- Holds the lower end of a gas spring that balances the hood of a wood crusher.
- Datum: the axis of the spring's ball stud. Its position is fixed by the hood's movement.
- The stud has an M8 thread 16.5 long. The ball's centre stands 13 above the face it is screwed to.
- The support is an upright channel leg to one side. Its two flange edges lie in one plane, 18 to 26 and 90 to 98 from the datum, and the anchor is welded to them.
- The spring pushes with 900 N, parallel to that plane and mostly along the leg.
- Indoors, dusty, painted with the frame.
- Needed: 300 a year.

The stud sits 18 outside the leg, so the anchor is a plate that lies across both flanges and overhangs to it. It is S235, 123 x 50 x 12, laser-cut and then tapped M8.

The thread sets the thickness: 12 gives one and a half diameters of engagement, and the stud's last 4.5 stick out into free air behind. Strength isn't the limit. At the leg's edge, 900 N x 18 mm = 16 N m on a section 50 deep gives about 3 MPa. The ball's height also twists the plate, and reaching the far flange spreads that over two welds 72 apart. The free corners are rounded to 12.

CAD program (FreeCAD, mm):

```python
"""Spring anchor. About the lower ball stud; it lies across both flanges of a rear leg."""

import FreeCAD as App
import Part
from FreeCAD import Vector

CHANNEL_H = 80
LEG_X = 202
BALL_THREAD = (8, 16.5)
GAS_FOOT = (-260, 262)
STUD_PAD_W = 50
STUD_PAD_T = 12

x0 = -STUD_PAD_W / 2
x1 = CHANNEL_H / 2 - LEG_X - GAS_FOOT[0]

anchor = Part.makeBox(x1 - x0, STUD_PAD_W, STUD_PAD_T, Vector(x0, -STUD_PAD_W / 2, 0))
corners = [
    e for e in anchor.Edges
    if abs(e.CenterOfMass.x - x0) < 0.001 and abs(e.CenterOfMass.z - STUD_PAD_T / 2) < 0.001
]
anchor = anchor.makeFillet(STUD_PAD_T, corners)
anchor = anchor.cut(Part.makeCylinder(BALL_THREAD[0] / 2, STUD_PAD_T + 2, Vector(0, 0, -1)))

result = anchor
Part.show(result)
```
